- Rear half of a duplex fibre adapter that sits in a panel; 96,000 a year.
- Datum: z 0 where the fibres meet, positive rearwards; x, y from the centre.
- Panel: front face at z 1.5, 1.62 thick, window 13.08 (y) × 9.68 (x), two M2 screws at y ±9. Cord load 40 N.
- Spring clip, pushed on from +x: 0.15 strip, z 2.3 to 11.5, back's inner face at x 4.4, legs 12.4 apart inside. Their ends turn in by 75° from x -3.75, inner radius 0.6. It thrusts rearwards.
- Front shell, joined for good: skirt up to z 0.5 round a groove 7.8 × 13.6 outside, 1 wide, down to z -0.5.
- Two LC plugs (IEC 61754-20), axes x 1.2, y ±3.125, latches towards -x; port 4.65 to 4.75 square, catch at z 9.9.
- Split sleeves 1.62 × 5.5, centred on z 0, floating.
- V-0, -25 to +70 °C.

This half has to pass the window, so its body is 12.8 × 9.4 mm, with 0.14 mm to spare on each side. A 22 mm flange stops it on the panel's front face and takes the screws.

The clip must lie within that outline. A recess on three sides takes it. Ramps at the near corners spread the clip's hooks, and the far corners are cut back for them to grip. Half a degree of draft would leave a step of only 0.06 mm behind the clip's legs, so a rib there brings the wall out again to take the thrust.

The material is V-0 PBT with 30 % glass, moulded with one slide for the latch windows and the far corners, and another for the rest of the recess. The tongue stands 0.4 mm into the groove and centres the halves. Under ultrasound a land 0.2 mm a side too large and 0.6 high melts against the skirt until the flat faces meet.

The model, in CadQuery:

```python
"""Rear shell."""

from math import radians, tan
import cadquery as cq

DRAFT = 0.5
BODY_W, BODY_H, BODY_R, SHELL_L = 9.4, 12.8, 0.4, 14.6
FLANGE_H, FLANGE_T, FLANGE_R, FLANGE_EDGE = 22, 1.5, 1.5, 0.3
SCREW_SPAN, SCREW_HOLE = 18, 2.3
SETBACK_Z, SETBACK_W, SETBACK_RAMP = 12.7, 2, 1.2
PORT, PORT_PITCH, PORT_X = 4.69, 6.25, 1.2
PORT_DRAFT = 0.1  # polished cores, drawn before the mould opens: the port keeps within 4.65 to 4.75 from floor to mouth
FLOOR_Z, CATCH_Z = 1, 9.9  # a plug, 8.6 from nose to catch, latches before it meets the floor
RAIL_GAP, EAR_W, KEY_W = 3.4, 4.5, 2.6
RAIL_TOP, EAR_TOP, KEY_TOP = 3, 4.3, 5  # from the port's axis
RAMP_L, RAMP_H = 1.8, 0.6  # lead-in for the ears of the plug's latch
LATCH_WINDOW_L, LATCH_WINDOW_W, LATCH_WINDOW_SPAN = 3, 1, 4.6
TUBE_D, TUBE_Z, LIP_D, LEAD_IN = 2.95, 4.1, 1.4, 0.15  # enters the plug's 3.1 bore and passes its 1.25 ferrule
POCKET_D, POCKET_Z, POCKET_LEAD = 1.75, 2.85, 0.3  # moulded; the sleeve floats in it, and its mouth is a funnel
TONGUE_W, TONGUE_H, TONGUE_T, TONGUE_Z, SKIRT_Z = 7.8, 13.6, 1, 0.5, 0.5
SHEAR, SHEAR_DEPTH, FLASH_GAP = 0.2, 0.6, 0.1  # the land that melts, a side, and the room that takes the melt
CLIP_R = 0.6
CLIP_Z = 2.3
CLIP_L = 9.2
CLIP_BACK, CLIP_SPAN, CLIP_PLAY = 4.4, 12.4, 0.05
HOOK_X = -3.75
HOOK_ANGLE = 75
SEAT_RAMP_L, SEAT_RAMP_H = 0.65, 0.95  # spreads the hooks as the clip goes on
STOP_W, STOP_T, STOP_L = 8, 0.5, 1.1  # a rib behind each of the clip's legs takes its rearward thrust
SLOPE = tan(radians(DRAFT))
PORTS = [(PORT_X, side * PORT_PITCH / 2) for side in (-1, 1)]


def turned(*corners):
    """A half section in the x-z plane, from its (diameter, z) corners."""
    return cq.Workplane("XZ").polyline([(d / 2, z) for d, z in corners]).close()


def latch_windows():
    """The four windows in which the ears of two LC plugs catch."""
    offset = (LATCH_WINDOW_SPAN - LATCH_WINDOW_W) / 2
    centres = [(y + side * offset, CATCH_Z - LATCH_WINDOW_L / 2) for _, y in PORTS for side in (-1, 1)]
    return (
        cq.Workplane("YZ", origin=(PORT_X - EAR_TOP, 0, 0))
        .pushPoints(centres)
        .rect(LATCH_WINDOW_W, LATCH_WINDOW_L)
        .extrude(-BODY_W / 2)
    )


def port_room():
    """The room for one LC plug, about its axis: square, rails, ear slot, keyway and lead-in."""
    slope = tan(radians(PORT_DRAFT))
    half = PORT / 2 - slope * (SHELL_L - FLOOR_Z) / 2  # nominal half way up
    grow = 2 * slope * SHELL_L
    mouth = cq.Plane(origin=(0, 0, FLOOR_Z + SHELL_L), xDir=(1, 0, 0), normal=(0, 0, -1))
    # each from its low x to its high x, and its width, at the floor
    slots = [(-half, half, 2 * half), (-(RAIL_TOP + EAR_TOP) / 2, 0, RAIL_GAP),
             (-EAR_TOP, -RAIL_TOP, EAR_W), (-KEY_TOP, 0, KEY_W)]
    room = (
        cq.Workplane("XZ")
        .polyline([(-EAR_TOP, SETBACK_Z - RAMP_L), (-EAR_TOP, SETBACK_Z), (-EAR_TOP - RAMP_H, SETBACK_Z)])
        .close()
        .extrude(LATCH_WINDOW_SPAN / 2, both=True)
    )
    for low, high, width in slots:
        room = room.union(
            cq.Workplane(mouth)
            .center((low + high) / 2, 0)
            .rect(high - low + grow, width + grow)
            .extrude(SHELL_L, taper=PORT_DRAFT)
        )
    return room


def sleeve_tube():
    return turned(
        (POCKET_D + 2 * POCKET_LEAD, 0), (TUBE_D, 0), (TUBE_D, TUBE_Z - LEAD_IN), (TUBE_D - 2 * LEAD_IN, TUBE_Z),
        (LIP_D + 2 * LEAD_IN, TUBE_Z), (LIP_D, TUBE_Z - LEAD_IN), (LIP_D, POCKET_Z), (POCKET_D, POCKET_Z),
        (POCKET_D, 2 * POCKET_LEAD),
    ).revolve(360, (0, 0, 0), (0, 1, 0))


def flange():
    return (
        cq.Workplane("XY")
        .rect(BODY_W, FLANGE_H)
        .extrude(FLANGE_T)
        .edges("|Z")
        .fillet(FLANGE_R)
        .faces(">Z")
        .edges()
        .fillet(FLANGE_EDGE)
        .faces(">Z")
        .workplane(origin=(0, 0, FLANGE_T))
        .pushPoints([(0, -SCREW_SPAN / 2), (0, SCREW_SPAN / 2)])
        .hole(SCREW_HOLE)
    )


def weld_line(out=0):
    """All that lies within the tongue's outer face, moved out by so much."""
    return cq.Sketch().rect(TONGUE_W + 2 * out, TONGUE_H + 2 * out).vertices().fillet(FLANGE_R + out)


def shell():
    """What both halves of the adapter share."""
    room, tube = port_room(), sleeve_tube()
    half = flange().cut(cq.Workplane("XY").pushPoints(PORTS).circle(TUBE_D / 2).extrude(FLANGE_T))
    body = cq.Sketch().rect(BODY_W, BODY_H).vertices().fillet(BODY_R)
    top = cq.Workplane("XY", origin=(0, 0, FLANGE_T))
    half = half.union(top.placeSketch(body).extrude(SHELL_L - FLANGE_T, taper=DRAFT))
    top = cq.Workplane("XY", origin=(0, 0, FLANGE_T))
    half = half.union(top.placeSketch(body).extrude(-FLANGE_EDGE))  # only the ears keep their rounded edge
    # the latch wall is set back for the plug's lever
    x = -BODY_W / 2
    half = half.cut(
        cq.Workplane("XZ")
        .polyline([(x, SETBACK_Z), (x + SETBACK_W, SETBACK_Z), (x + SETBACK_W + SETBACK_RAMP, SHELL_L), (x, SHELL_L)])
        .close()
        .extrude(BODY_H, both=True)
    )
    for px, py in PORTS:
        half = half.cut(room.translate((px, py, 0)))
    for px, py in PORTS:
        half = half.union(tube.translate((px, py, 0)))
    return half.cut(latch_windows())


def clip_recess():
    """The room for the clip round the rear shell: a flat at the back, then ramps, drafted sides and the corners that it hooks."""
    wide, hook = CLIP_SPAN / 2 + CLIP_PLAY, radians(HOOK_ANGLE)
    corner, ramp, edge = HOOK_X - CLIP_R * tan(hook / 2), CLIP_BACK - SEAT_RAMP_L, -BODY_W / 2
    narrow = wide - SLOPE * (ramp - corner)
    side = [(CLIP_BACK, narrow - SEAT_RAMP_H), (ramp, narrow), (corner, wide), (edge, wide - (corner - edge) * tan(hook)),
            (edge, BODY_H), (BODY_W, BODY_H)]
    return (
        cq.Workplane("XY", origin=(0, 0, CLIP_Z - CLIP_PLAY))
        .polyline([(x, -y) for x, y in side] + side[::-1])
        .close()
        .extrude(CLIP_L + 2 * CLIP_PLAY)
        .edges("|Z")
        .filter(lambda e: abs(e.Center().x - corner) < 0.1)
        .fillet(CLIP_R)
    )


rebate = (
    cq.Workplane("XY")
    .rect(BODY_W, FLANGE_H)
    .extrude(SKIRT_Z)
    .cut(cq.Workplane("XY").placeSketch(weld_line()).extrude(SKIRT_Z))
)
# too large for the skirt: it melts as it goes in, and is drawn unmelted
land = cq.Workplane("XY", origin=(0, 0, SKIRT_Z)).placeSketch(weld_line(SHEAR)).extrude(-SHEAR_DEPTH)
# centres the halves, and leaves room for the melt in the groove
pilot = cq.Workplane("XY").placeSketch(weld_line(-FLASH_GAP / 2)).extrude(FLASH_GAP - TONGUE_Z)
bore = cq.Workplane("XY", origin=(0, 0, SKIRT_Z)).placeSketch(weld_line(FLASH_GAP - TONGUE_T)).extrude(-TONGUE_T)
stops = (
    cq.Workplane("XY", origin=(0, 0, CLIP_Z + CLIP_L))
    .pushPoints([(0, side * (BODY_H - STOP_T) / 2) for side in (-1, 1)])
    .box(STOP_W, STOP_T, STOP_L, centered=(True, True, False))
)

result = (
    shell()
    .cut(rebate)
    .union(land.union(pilot).cut(bore))
    .union(stops)
    .cut(clip_recess())
)
```
